This part clamps a terminal box onto the end of a hollow shaft, with six motor leads already hanging through it; a silicone sleeve 10.2 mm across goes in round them afterwards. Measured down from the box's inner floor, the floor is 6 mm thick with a 16.2 mm hole, the shaft's M16 x 1.5 thread starts at 7.6 mm, and another threaded part begins at 27 mm. In the box a terminal strip stands 16.4 mm from the shaft's axis and its wire ends pass 5 mm above the floor; the inside is dry, an O-ring under the floor must stay squeezed, and 1,500 boxes are mounted a year.

The leads are in place before tightening, so no ordinary key can reach the middle. I broach a 10 mm hexagon right through: a hollow key slips over the leads and turns it, and afterwards the same hole holds the sleeve, whose 10.2 mm is nipped lightly by the flats.

The collar is 24 mm across and 4 mm thick. It overlaps the floor's hole by nearly 4 mm all round, stays 4.4 mm from the strip and passes under the wire ends. The shank is 24 mm long, which gives some 15 mm of full thread in the shaft and stops 3 mm short of the part below.

Under the collar a 14 mm relief, 3 mm long, lets the thread run out, so the collar seats flat. It is the weakest section, with 67 mm² left round the hexagon. Turned from 303, which cuts and broaches cleanly; the box keeps the wash off it. Then tumbled and passivated.

The model, in OpenSCAD:

```openscad
// Collar nipple.

$fn = 96;

NIPPLE_D = 16;

COLLAR_D = 24;
COLLAR_T = 4;
COLLAR_SHANK = 24;
NIPPLE_HEX = 10;        // across flats

COLLAR_CHAMFER = 0.5;
NIPPLE_CHAMFER = 1;
GROOVE_D = NIPPLE_D - 2;
GROOVE_W = 3;

eps = 0.01;

// Half section, from corners [radius, z]
profile = [
    [0, COLLAR_T],
    [COLLAR_D / 2 - COLLAR_CHAMFER, COLLAR_T],
    [COLLAR_D / 2, COLLAR_T - COLLAR_CHAMFER],
    [COLLAR_D / 2, 0],
    [GROOVE_D / 2, 0],
    [GROOVE_D / 2, -GROOVE_W],
    [NIPPLE_D / 2, -GROOVE_W],
    [NIPPLE_D / 2, -COLLAR_SHANK + NIPPLE_CHAMFER],
    [NIPPLE_D / 2 - NIPPLE_CHAMFER, -COLLAR_SHANK],
    [0, -COLLAR_SHANK]
];

module hex_bore() {
    translate([0, 0, -COLLAR_SHANK - eps])
        cylinder(r = NIPPLE_HEX / 2 / cos(30), h = COLLAR_SHANK + COLLAR_T + 2 * eps, $fn = 6);
}

module nipple() {
    difference() {
        rotate_extrude() polygon(profile);
        hex_bore();
    }
}

nipple();
```
